- Passes the drive from one leg crank of a toy to the next, so that all cranks turn the same way.
- Runs on a fixed steel pin, 2 mm thick; take its axis as the datum.
- Meshes with 22-tooth gears whose centres are 10 mm away. In one of the four places, one neighbour is instead a 36-tooth gear at 13.5 mm. All have module 0.5 and a 20° pressure angle.
- Sits between two round pads, 4 mm across and 3.6 mm apart. The walls behind them are 4.6 mm apart.
- Turns at about 150 rpm, in both directions, greased.
- Tooth load: up to 5.5 N, when a child holds the legs and the overload clutch slips.
- Quiet running matters more than precision.
- 400,000 a year.

Both centre distances call for 18 teeth: 0.5 × (18 + 22)/2 = 10 mm and 0.5 × (18 + 36)/2 = 13.5 mm. Acetal runs quietly on greased steel, and injection moulding makes teeth this small without cutting.

- The gear is a plain disc, 3.2 mm wide, which leaves 0.4 mm of end play between the pads. Both faces are alike, so it cannot go in the wrong way round.
- Without a hub, a face has room for the gate beyond the 4 mm pads, where its mark touches nothing.
- The teeth are 0.05 mm thin, which gives 0.1 mm of backlash with a like neighbour for moulding scatter.
- An idler's teeth are bent both ways in each turn. At 5.5 N the stress is 5.5/(3.2 × 0.5 × 0.31) = 11 MPa, low for acetal.
- The bore is 2.15 mm, with 0.2 mm chamfers that help it onto the pin.

CAD program (build123d, mm):

```python
"""Idler."""

from math import acos, cos, degrees, pi, radians, sin, tan
from build123d import *

SIDES = (-1, 1)
MODULE = 0.5
BACKLASH = 0.1
FACE = 3.2
PIN_BORE = 2.15
IDLER_TEETH = 18
TRANSFER_HUB = 7.2


def toward(centre, distance, angle):
    return centre[0] + distance * cos(radians(angle)), centre[1] + distance * sin(radians(angle))


def teeth(count, shift=0, backlash=BACKLASH):
    """Involute outline, 20 degrees, with the middle of a tooth on +x."""
    pitch = MODULE * count / 2
    base, tip, root = pitch * cos(radians(20)), pitch + MODULE * (1 + 0.7 * shift), pitch - MODULE * (1.25 - shift)
    involute = lambda a: tan(a) - a
    half = lambda r: degrees((MODULE * (pi / 2 + 2 * shift * tan(radians(20))) - backlash / 2) / (2 * pitch) + involute(radians(20)) - involute(acos(min(base / r, 1))))
    low, edges = max(base, root), []
    for k in range(count):
        at = lambda r, way, step=0: toward((0, 0), r, 360 * (k + step) / count + way * half(r))
        for way in SIDES:
            edges.append(Edge.make_three_point_arc(at(low, way), at((low + tip) / 2, way), at(tip, way)))
            if low > root:
                edges.append(Edge.make_line(at(root, way), at(low, way)))
        edges += [Edge.make_three_point_arc(at(tip, -1), at(tip, 0), at(tip, 1)), Edge.make_three_point_arc(at(root, 1), at(root, 0, 0.5), at(root, -1, 1))]
    return Face(Wire(edges))


count = IDLER_TEETH
bore = PIN_BORE
web = 0

with BuildPart() as gear:
    extrude(teeth(count), FACE / 2, dir=(0, 0, 1), both=True)
    if web:
        with Locations((0, 0, FACE / 2), (0, 0, -FACE / 2)):
            Cylinder(MODULE * count / 2 - 2.2, FACE - web, mode=Mode.SUBTRACT)
        Cylinder(TRANSFER_HUB / 2, FACE)
    Hole(bore / 2)
    chamfer([edge for edge in gear.edges().filter_by(GeomType.CIRCLE) if abs(edge.radius - bore / 2) < 1e-4 and edge.is_closed], 0.2)

result = gear.part
```
